- Job: keeps glue and dirt off the rail and belt of a dispensing machine's table slide. The table's carriage reaches round it.
- Datum: the slide's centre line; heights are from the rail seat.
- It spans 442 mm between two upright end plates and is held only by them. Each plate has M3 clearance holes 56 mm either side of centre, at height 38.5.
- The carriage's web passes underneath, its top at height 33. Its side cheeks pass 61 mm from centre. The table's underside passes at height 46.
- Nothing may touch while the table moves, even with a 50 N hand push at mid-length.
- Glue drips and wiping with solvent; visible from above.
- 300 a year.

The cover can be held only at its ends, so it has to be a 442 mm beam in the 13 mm between web and table.

A 3.5 mm plate would leave 0.25 mm of metal beside an M3 thread in its end. So each long edge carries a solid 7 x 7 mm bead, which takes the screws. The beads also raise the section's stiffness from 425 to about 1,010 mm4. A 50 N push then bends it 50 x 442³ / (48 x 69,000 x 1,010) = 1.3 mm, less than the 2 mm between bead and web.

The width of 119 mm leaves 1.5 mm to each cheek, and the top at height 42 leaves 4 mm under the table.

The section is constant, so it is extruded in 6063-T6 and sawn. Two M3 holes are tapped 8 mm deep in each end, and the piece is powder coated.

The part in build123d (millimetres):

```python
"""Y cover."""

import math
from collections import namedtuple
from functools import cache
from build123d import *

FRAME_REAR = 486
Y_MID = 267
Y_FRONT = 44
Y_COVER_HALF = 59.5
Y_COVER_TOP = 42
Y_BEAD = 7
LEFT = (-1, 0, 0)
RIGHT = (1, 0, 0)
STANDING = (Align.CENTER, Align.CENTER, Align.MIN)
COARSE = {3: 0.5, 4: 0.7, 5: 0.8, 6: 1}
DRILL_POINT = 140
BED_ENDS = (Y_FRONT - Y_MID, FRAME_REAR - Y_MID)
Holes = namedtuple("Holes", "kind d at along depth blind pitch bore sink", defaults=(False, None, None, 0))


def tapped(size, at, along, depth, blind=False, pitch=None, **more):
    return Holes("tap", size, at, along, depth, blind, pitch or COARSE[size], **more)


def core_of(row):
    """Diameter and depth that are drilled for a row."""
    if row.kind == "tap":
        return round(row.d - row.pitch, 1), row.depth + 2 * row.pitch * row.blind
    if row.kind == "ream":
        return round(row.d - 0.2, 1), row.depth + 0.5 * row.blind
    return row.d, row.depth


def rods(d, at, along, length, mode=Mode.ADD):
    with Locations(*[Plane(p, z_dir=along) for p in at]):
        Cylinder(d / 2, length, align=STANDING, mode=mode)


def outline(*corners):
    """A face through corners (x, y) or (x, y, radius)."""
    points, arcs = [Vector(c[0], c[1]) for c in corners], []
    for k, (corner, here) in enumerate(zip(corners, points)):
        back, on = (points[k - 1] - here).normalized(), (points[(k + 1) % len(points)] - here).normalized()
        if len(corner) > 2:
            half = math.radians(back.get_angle(on)) / 2
            leg, rise = corner[2] / math.tan(half), corner[2] / math.sin(half) - corner[2]
            arcs.append([here + back * leg, here + (back + on).normalized() * rise, here + on * leg])
        else:
            arcs.append([here])
    edges = []
    for arc, following in zip(arcs, arcs[1:] + arcs[:1]):
        if len(arc) > 1:
            edges.append(Edge.make_three_point_arc(*arc))
        if (arc[-1] - following[0]).length > 1e-6:
            edges.append(Edge.make_line(arc[-1], following[0]))
    face = Face(Wire(edges))
    return face if face.normal_at().Z > 0 else -face


def both_sides(half):
    return half + [(-c[0], *c[1:]) for c in reversed(half) if c[0]]


def cut_holes(table):
    for row in table.values():
        rods(row.d, row.at, row.along, row.depth, Mode.SUBTRACT)
        if row.blind:
            d, depth = core_of(row)
            if depth > row.depth:
                rods(d, row.at, row.along, depth, Mode.SUBTRACT)
            with Locations(*[Plane(p, z_dir=row.along).offset(depth) for p in row.at]):
                Cone(d / 2, 0, d / 2 / math.tan(math.radians(DRILL_POINT / 2)), align=STANDING, mode=Mode.SUBTRACT)
        if row.bore:
            rods(row.bore[0], row.at, row.along, row.bore[1], Mode.SUBTRACT)
        if row.sink:
            with Locations(*[Plane(p, z_dir=row.along) for p in row.at]):
                Cone(row.sink / 2, row.d / 2 - 0.1, (row.sink - row.d) / 2 + 0.1, align=STANDING, mode=Mode.SUBTRACT)


Y_COVER_PORTS = [(s * (Y_COVER_HALF - Y_BEAD / 2), Y_COVER_TOP - Y_BEAD / 2) for s in (-1, 1)]
Y_COVER_HOLES = {"front end": tapped(3, [(BED_ENDS[0], v, w) for v, w in Y_COVER_PORTS], RIGHT, 8, True),
                 "rear end": tapped(3, [(BED_ENDS[1], v, w) for v, w in Y_COVER_PORTS], LEFT, 8, True)}


def y_cover_section():
    v, w = Y_COVER_HALF, Y_COVER_TOP
    return outline(*both_sides([(v, w, 1), (v, w - Y_BEAD, 1), (v - Y_BEAD, w - Y_BEAD, 1), (v - Y_BEAD, w - 3.5, 2)]))


@cache
def make_y_cover():
    with BuildPart() as cover:
        with BuildSketch(Plane.YZ.offset(BED_ENDS[0])):
            add(y_cover_section())
        extrude(amount=BED_ENDS[1] - BED_ENDS[0])
        cut_holes(Y_COVER_HOLES)
    return cover.part


result = make_y_cover()
```
